In a robot's turret the main wire bundle rises along the vertical first axis and twists as the robot turns. It must be tied at the top, and the plugs that join it to the next harness need a place beside it.

Origin: midway between two M4 threads on a shelf, at y ±15 mm.
- Wire bundle: 22 mm across, centred at x 3, y −42. There is no shelf below it. Tie it 36 mm above the shelf.
- Plug pairs: two flat ones, 11 mm thick, and two smaller ones, 8 mm thick, between y −60 and −101, at the same height.
- A motor's socket box begins at x −9. The room ends at y −103.
- Pull at any tie: 20 N.
- Oily dust, no splashes.
- 1,000 a year.

The bundle rises where there is no shelf, so the part must stand beside it and reach across. One bent piece of 1.9 mm mild steel does this, cut by laser and zinc-plated.

The foot is 42 mm wide and takes two M4 screws. The sheet then turns up at x 17 mm, just ahead of the bundle, which lies against its rear face and stays clear of the socket box. From the upright a wing, 24 mm high, runs sideways to y −101, with its middle 36 mm above the shelf.

Two slots, 8 mm either side of the bundle's centre, take its tie. Two more, 30 mm apart, take a tie for the flat plugs, one on each face of the wing. The smaller plugs lie beyond the outer slot, which is at y −87, and need a second tie, through that slot and round the wing's end.

A pull of 20 N near the wing's end bends it most at the first slot, 62 mm away, where 16 mm of its height remain: 1,240 N mm, about 130 MPa, which S235 bears.

The model, in CadQuery:

```python
"""Turret angle."""

import cadquery as cq

CLEAR = {3: 3.4, 4: 4.5, 5: 5.5, 6: 6.6, 8: 9, 10: 11, 12: 13.5, 14: 15.5, 16: 18}
THIN = 1.9
TURRET_SHELF = cq.Vector(0, 54, 425)
TIE_SPOTS = [(0, -15), (0, 15)]
TIE_FOOT = 42
TIE_SIZE = 4
TURRET_ANGLE = TURRET_SHELF - cq.Vector(3, 12, 0)

WING_REACH, WING_H, WING, WING_PLUGS = 17, 36, (24, 101), (-72, -96)  # the turret angle's reach; the height, width and length of its wing, and the places of its plug pairs

half, trunk = TIE_FOOT / 2, -TURRET_ANGLE.y
low, top = WING_H - WING[0] / 2, WING_H + WING[0] / 2
reach = WING_REACH
start = reach - 2 * THIN

# the foot, the bend and the upright
angle = (
    cq.Workplane("XZ")
    .moveTo(-7, 0)
    .lineTo(start, 0)
    .tangentArcPoint((reach, 2 * THIN), relative=False)
    .lineTo(reach, top)
    .lineTo(reach - THIN, top)
    .lineTo(reach - THIN, 2 * THIN)
    .tangentArcPoint((start, THIN), relative=False)
    .lineTo(-7, THIN)
    .close()
    .extrude(half, both=True)
)

# the wing
wing = cq.Workplane("XY").box(THIN, WING[1], WING[0], centered=False).translate((reach - THIN, -WING[1], low))
angle = angle.union(wing)

# the rounded corners
angle = angle.edges("|Z and <X").fillet(3)
angle = angle.edges("|X").filter(lambda e: e.Center().z > low - 1).fillet(3)

# the tie holes in the foot
ties = cq.Workplane("XY").pushPoints(TIE_SPOTS).circle(CLEAR[TIE_SIZE] / 2).extrude(THIN)

# the tie slots in the wing
places = (trunk + 8, trunk - 8, WING_PLUGS[0] + 15, WING_PLUGS[0] - 15)
slots = (
    cq.Workplane("YZ", origin=(reach - THIN, 0, 0))
    .pushPoints([(y, WING_H) for y in places])
    .slot2D(8, 3, 90)
    .extrude(THIN)
)

result = angle.cut(ties).cut(slots)
```
